A hand knob on exercise equipment is a hollow ball made in two pieces, and this part closes its front. The back piece, of ABS, ends in a flat rim through the ball's middle, 46 mm outside and 40 mm inside, and its inner wall curves inward below the rim as a sphere of 20 mm radius. A central tower, 13 mm across, stands 5 mm above the rim. The cap sees only the pressure of a palm, but it must sit true, show no fixings and never come off. 30,000 are needed yearly.

The cap continues the ball, so its outside is a half sphere of 23 mm radius. I mould it in ABS, like the back piece, so that the two can be welded ultrasonically; this holds for good and leaves nothing to see. Flat on flat, the two rims would melt unevenly and might come apart. The cap's rim therefore carries an energy director, a pointed ridge, 0.5 mm high and 1 mm wide at its foot, all round on a 43 mm circle, the middle of the back piece's rim. It melts first, and spread over the 3 mm wide rim it leaves a film of under 0.1 mm, so the halves close. A wall of 2.5 mm is enough for a palm's pressure, and the hollow clears the tower easily.

The halves must line up before welding, or a step would show and be felt. A lip therefore reaches 2.5 mm into the back piece, and 2 mm while the ridge still stands. It tapers from 39.8 to 39.4 mm in diameter and follows the inward curve of the wall with a little over 0.1 mm of clearance all round. The lip's root runs up inside the shell and blends into it, which stiffens the rim where the welding force is applied.

CAD program (CadQuery, mm):

```python
"""Ball cap."""

import cadquery as cq

ball_d = 46

r = ball_d / 2

# locating lip
lip = (
    cq.Workplane("XZ")
    .polyline([(r - 4.6, -2.5), (r - 3.3, -2.5), (r - 3.1, 0), (r - 2, 0), (r - 3, 8), (r - 4.8, 10.5)])
    .close()
    .revolve(360, (0, 0, 0), (0, 1, 0))
)

# energy director for the ultrasonic weld
ridge = (
    cq.Workplane("XZ")
    .polyline([(r - 2, 0), (r - 1.5, -0.5), (r - 1, 0)])
    .close()
    .revolve(360, (0, 0, 0), (0, 1, 0))
)

cap = (
    cq.Workplane("XY")
    .sphere(r, angle1=0)
    .cut(cq.Workplane("XY").sphere(r - 2.5))
    .union(lip)
    .union(ridge)
)

result = cap
```
